- Closes the top of a transformer's oil gauge and forms the seat of its pressure relief valve.
- Datum: the top end of the gauge's aluminium tube, 42 mm across, threaded M42 × 1.5 over its top 14 mm and bored 34.5 mm.
- In the tube, a glass ends 2 mm below the datum. A 2.5 mm O-ring on it must be squeezed to 2 mm.
- A level marker, a tube 26.5 mm outside with a 1.2 mm wall, rises to the datum and must stop there.
- Valve: a disc with a soft facing, 18 to 26 mm across, closes on the seat at 24 mm. A spring holds it with 5.7 N. It must open at 0.15 bar and then lifts 4 mm. The way to it needs 250 mm².
- Hood: M34 × 1.5 inside, resting at 15 mm. Its spout hangs beside the head and leaves it a radius of 24.3 mm.
- Outdoors, oil up to 102 °C. 1,000 a year.

The spring's 5.7 N and the 0.15 bar fix the seat: 5.7 / 0.015 = 380 mm², a circle 22 mm across. Seat, port and both threads must share one axis, so the head is turned from aluminium bar. Anodising protects it outdoors.

- **Seat as a ridge 0.4 mm wide.** The oil's lifting area is then well defined, and 5.7 N on 28 mm² press the soft facing with 0.2 MPa.
- **Port of 18 mm.** It gives 254 mm². The marker's rim is wider, so it stops against the face round the port.
- **Inner face on the tube's end.** Metal meets metal there, which sets the O-ring to 2 mm however hard the head is tightened. A run-out groove 3 mm wide behind the M42 thread lets the tube reach the face.
- **Outside 48 mm.** This leaves 3 mm of wall round the M42 thread and stays inside the spout's 24.3 mm radius.
- **Groove under the M34 thread.** It lets the hood come down onto its shoulder.

A shallow waist, 46 mm across, runs round the outside.

The model, in build123d:

```python
"""Gauge head. Presses the glass between its seals; its top is the relief valve's seat."""

from build123d import *

RELIEF_W, RELIEF_DEPTH = 2, 1.2  # the groove behind an outside thread
RUN_OUT_W, RUN_OUT = 3, 0.5  # the groove behind an inside thread, and how much it is larger across
MOUTH = 0.5  # chamfer at the mouths of threads and bores
GAUGE_D = 42
HEAD_D = 48
HEAD_Z = -12
WAIST_D, WAIST_Z, WAIST_H = 46, -1, 8
HOOD_Z = 15
HOOD_THREAD = 34
HEAD_TOP = 23
VALVE_Z = 24
VALVE_PORT = 18
VALVE_SEAT_D, VALVE_LAND = 22, 0.4  # a narrow ridge, which sets the area that the oil lifts


def outline(points, plane=Plane.XY):
    """A closed sketch through the points; a third number rounds that corner."""
    with BuildSketch(plane) as sketch:
        with BuildLine():
            Polyline([point[:2] for point in points], close=True)
        make_face()
        for u, v, *radius in points:
            if radius:
                fillet(sketch.vertices().sort_by_distance((u, v, 0))[0], radius[0])
    return sketch.sketch


def disc(d, z0, z1, mode=Mode.ADD):
    """A cylinder on the z axis of the piece being built."""
    with Locations((0, 0, (z0 + z1) / 2)):
        Cylinder(d / 2, z1 - z0, mode=mode)


def bore(d, z0, z1):
    disc(d, z0, z1, Mode.SUBTRACT)


def groove(root_d, z, width):
    """A groove round the piece being built, from z upward."""
    revolve(outline([(root_d / 2, z), (2 * root_d, z), (2 * root_d, z + width), (root_d / 2, z + width)], Plane.XZ), mode=Mode.SUBTRACT)


def relief(thread_d, z):
    groove(thread_d - 2 * RELIEF_DEPTH, z, RELIEF_W)


def run_out(thread_d, z):
    bore(thread_d + RUN_OUT, z, z + RUN_OUT_W)


def rims(piece, d, *heights):
    """The round edges of that diameter at those heights."""
    return [e for e in piece.edges().filter_by(GeomType.CIRCLE) if abs(e.radius - d / 2) < 1e-3 and any(abs(e.arc_center.Z - z) < 1e-3 for z in heights)]


r, flank, inner, outer = HEAD_D / 2, 2, (VALVE_SEAT_D - VALVE_LAND) / 2, (VALVE_SEAT_D + VALVE_LAND) / 2
waist = [(r, WAIST_Z), (WAIST_D / 2, WAIST_Z + flank), (WAIST_D / 2, WAIST_Z + WAIST_H - flank), (r, WAIST_Z + WAIST_H)]
with BuildPart() as piece:
    revolve(outline([(0, HEAD_Z), (r, HEAD_Z), *waist, (r, HOOD_Z, 1), (0, HOOD_Z)], Plane.XZ))
    disc(HOOD_THREAD, HOOD_Z, HEAD_TOP)
    relief(HOOD_THREAD, HOOD_Z)
    chamfer(rims(piece, HOOD_THREAD, HEAD_TOP), 1)
    revolve(outline([(0, HEAD_TOP), (outer + VALVE_Z - HEAD_TOP, HEAD_TOP), (outer, VALVE_Z), (0, VALVE_Z)], Plane.XZ))
    bore(GAUGE_D, HEAD_Z, 0)
    run_out(GAUGE_D, -RUN_OUT_W)
    bore(VALVE_PORT, 0, VALVE_Z)
    revolve(outline([(0, VALVE_Z - inner), (inner, VALVE_Z), (0, VALVE_Z)], Plane.XZ), mode=Mode.SUBTRACT)
    chamfer(rims(piece, GAUGE_D, HEAD_Z), MOUTH)

result = piece.part
```
